A small ball valve limits the pressure in a hand pump. This part passes the spring's force to the ball and keeps the two in line.
- Datum: the centre of the seated ball, 3 mm across, on a 2.1 mm seat. The seat opens outwards as a 118° cone into a 13 mm bore.
- The coil spring is 12 mm outside and 8 mm inside. Its inner end rests 4.7 mm from the datum and its outer end 20.7 mm, on the flat face of an adjuster. It presses with 224 N and is solid at 12 mm.
- The ball must be able to lift about 1 mm, and be stopped before the spring closes up.
- The adjuster may be set 0.7 mm further in, and must not clamp this part.
- Relieved oil flows past it.
- 4,000 a year.

Everything here is round and lightly loaded, so the cup is turned from free-cutting steel and tumbled.

A 118° dimple, 2.5 mm wide, centres the ball. The flange is 12.4 mm across: it carries the whole spring end and has 0.3 mm of play all round in the bore. Its nose is coned to match the bore's floor and stands about 1 mm off it, so oil from the seat can spread out.

A 7.4 mm stem runs up inside the spring with 0.3 mm of play and keeps the coils straight. It ends 1.2 mm short of the adjuster, which makes it the lift stop. At full lift the spring is still 14.8 mm long, well clear of its 12 mm solid length. With the adjuster 0.7 mm further in, the ball can still lift 0.5 mm.

CAD program (CadQuery, mm):

```python
"""Relief cup. z = 0 is the flat end of its nose, 1 mm outwards of the seated ball's centre; z points to the adjuster."""

from math import radians, tan
import cadquery as cq

POINT = tan(radians(31))  # depth of a 118 degree drill point for each mm of radius
RELIEF_LIFT = 1.2
CUP_T = 3.7
CUP_DIMPLE = 2.5
SPRINGS = {  # the relief spring gives 225 N, which is 65 MPa on its 2.1 seat
    "relief": dict(wire=2, outer=12, active_coils=4, free_length=21.5, fitted_length=16),
}
CUP_FORM = [(2.5, 0), (6.2, 2.2), (6.2, CUP_T), (3.7, CUP_T), (3.7, CUP_T + SPRINGS["relief"]["fitted_length"] - RELIEF_LIFT)]

cup = (
    cq.Workplane("XZ")
    .polyline([(0, CUP_DIMPLE / 2 * POINT), (CUP_DIMPLE / 2, 0), *CUP_FORM, (0, CUP_FORM[-1][1])])
    .close()
    .revolve(360, (0, 0), (0, 1))
)

result = cup
```
